A blower stands on rubber mounts under a sheet-steel deck and blows up through it. The joint between them must hold air without passing on vibration.

- The deck's opening is 88 x 110 mm. The blower's outlet flange has the same opening and a flat rim 18 mm wide, parallel to the deck.
- In service the gap is 7.5 mm. It grows to about 8.2 mm as the mounts settle.
- For service the blower is let down 10 mm and slides out sideways. Nothing may rub meanwhile, and the gasket must stay on the deck.
- Air pressure is up to 750 Pa.
- The gasket may push the blower down with 150 N at most, or the mounts sag too far.
- The flange may sit up to 3 mm off centre.
- Air at 10 to 35 °C, before the main filter.
- Two per booth, 600 a year.

Gap and sliding height decide the thickness. Lowered, the flange is 17.5 mm below the deck, so 12 mm of foam leaves 5.5 mm clear as the blower slides. Raised, it squeezes the foam to 7.5 mm, or by 37.5%. With the mounts settled to 8.2 mm, 32% remains.

The foam is soft, about 10 kPa at 30%. That is over ten times the air's 0.75 kPa. On (118 x 140) - (88 x 110) = 6,840 mm² it pushes with 68 N, and somewhat more at 37.5%. Solid rubber would press the mounts down and carry vibration into the deck.

The frame is 15 mm wide round an opening of 88 x 110 mm, so it does not narrow the duct. When the flange is 3 mm off centre, at least 12 mm of that width still bears on its rim.

A self-adhesive back holds it to the deck. A steel-rule die cuts the whole frame in one piece, with no corner joints to leak.

CAD program (build123d, mm):

```python
"""Outlet gasket."""

from build123d import *

SCROLL_W = 110
SCROLL_R = 161
TONGUE_X = 73
OUTLET_GASKET_T = 12
OUTLET_L = SCROLL_R - TONGUE_X
OUTLET_R = 3
OUTLET_GASKET_W = 15
CUT = Mode.SUBTRACT
length = OUTLET_L + 2 * OUTLET_GASKET_W
width = SCROLL_W + 2 * OUTLET_GASKET_W
t = OUTLET_GASKET_T
r = OUTLET_R
rim = OUTLET_GASKET_W

with BuildPart() as flat:
    with BuildSketch():
        RectangleRounded(length, width, r) if r else Rectangle(length, width)
        if rim:
            Rectangle(length - 2 * rim, width - 2 * rim, mode=CUT)
    extrude(amount=t)

result = flat.part
```
